The job: hold a hardened locating pin at a slant, off an upright bracket face. Two per jig, twenty a year.

1. Datum: the centre of the bracket's hole row, on the shim pack's face that touches this part. x points away from the bracket, z up.
2. The row is level: an M6 screw at the datum, entering up to 13.3 mm, and 6 mm dowels 11 mm either side, standing in 8 mm. The shim pack there is 36 mm wide and 18 high.
3. The pin's axis lies in the vertical plane through the datum. It leans 28° from plumb, with the tip down and away from the bracket. The pin seats at x 31.5, z −14.6.
4. The pin has a ground shank, 8.03 mm by 12 mm long, and a 12 mm collar that must sit flat.
5. A bolt head hangs above, down to z 11.4, and must stay free for a spanner.
6. The body's panel passes 13 mm beyond the pin's seat.
7. Side load on the pin: 900 N, up to 15 mm from its seat.

The shank's bearing sets the material. With 900 N acting 21 mm from the shank's middle, the peak is 900 / (8 × 12) + 6 × 18,900 / (8 × 12²), about 110 MPa. 7075-T6 has ample margin and keeps the block light.

The block is 42 mm long, 36 wide and 18 high, as the shim pack is. Its top at z 9 leaves 2.4 mm under the bolt head.

A wedge-shaped toe grows from the underside over the last 21 mm. Its face slopes at 28°, square to the pin, and is nearly 24 mm long, so the 12 mm collar sits fully on it. The pin's bore is reamed 13 mm deep, 1 mm more than the shank, and a 0.6 mm chamfer clears the radius under the collar.

The M6 thread is 14.8 mm deep and ends short of the pin's bore. All of it is milled, the toe and bore with the block tilted.

The model, in OpenSCAD:

```openscad
// Pin block.

$fn = 96;
eps = 0.01;

PITCH = 11;
SCREW = 6;
SINK_DEPTH = 6.5;
DOWEL = 6;
DOWEL_IN = 8;
OFF_SIZE = 0.02;  // a seat is so much under size for a pressed pin or key, and over it for a slip fit
DOWEL_SEAT = DOWEL - OFF_SIZE;
THREAD_PITCH = 1;
TAP_PAST = 1.5;  // full thread beyond a screw's tip
RUN_OUT = 2;
LEAD_IN = 0.3;
THREAD_MOUTH = 0.5;
REAM_STOCK = 0.2;
DRILL_ANGLE = 140;
SEAT_MOUTH = 0.6;
SPACER = 3.25;
PIN_BRACKET_T = 10;
PIN_BLOCK_W = 36;
PIN_BLOCK_L = 42;
PIN_BLOCK_H = 18;
PIN_TOE = 21;
TILT = 28;  // of the pins, the angled clamps and the rest faces
PIN_SHANK = 8;
PIN_SHANK_L = 12;
SCREW_L = 20;

// A round hole down from z = 0, whose wall runs through these [diameter, depth] points.
module bore(wall)
    rotate_extrude()
        polygon([
            [0, eps],
            [wall[0][0] / 2, eps],
            for (p = wall) [p[0] / 2, -p[1]]
        ]);

function chamfered(d, edge, depth) = [[d + 2 * edge, 0], [d, edge], [d, depth]];

function drill_point(d, start, end) =
    [[d, start], [d, end], [0, end + d / 2 / tan(DRILL_ANGLE / 2)]];

// The drill before a reamer.
function pilot(d) = round(d * 10) / 10 - REAM_STOCK;

module reamed(d, depth, mouth = LEAD_IN)
    bore(concat(chamfered(d, mouth, depth), drill_point(pilot(d), depth, depth + 1)));

module tapped(d, depth)
    bore(concat(
        chamfered(d, THREAD_MOUTH, depth),
        drill_point(d - THREAD_PITCH, depth, depth + RUN_OUT * THREAD_PITCH)
    ));

// A block joint's holes in the piece that takes the thread.
module thread_side() {
    entered = SCREW_L - (PIN_BRACKET_T - SINK_DEPTH) - SPACER;  // with all shims out
    rotate([0, -90, 0]) {
        tapped(SCREW, entered + TAP_PAST);
        for (y = [-PITCH, PITCH])
            translate([0, y, 0])
                reamed(DOWEL_SEAT, DOWEL_IN + 1);
    }
}

// A side outline in XZ, drawn out to a width about that plane.
module profile(width, corners)
    rotate([90, 0, 0])
        linear_extrude(width, center = true)
            polygon(corners);

half = PIN_BLOCK_H / 2;
toe = PIN_BLOCK_L - PIN_TOE;

difference() {
    profile(PIN_BLOCK_W, [
        [0, half],
        [0, -half],
        [toe, -half],
        [toe, -half - PIN_TOE * tan(TILT)],
        [PIN_BLOCK_L, -half],
        [PIN_BLOCK_L, half]
    ]);
    translate([PIN_BLOCK_L - PIN_TOE / 2, 0, -half - PIN_TOE / 2 * tan(TILT)])
        rotate([0, 180 - TILT, 0])
            reamed(PIN_SHANK, PIN_SHANK_L + 1, SEAT_MOUTH);
    thread_side();
}
```
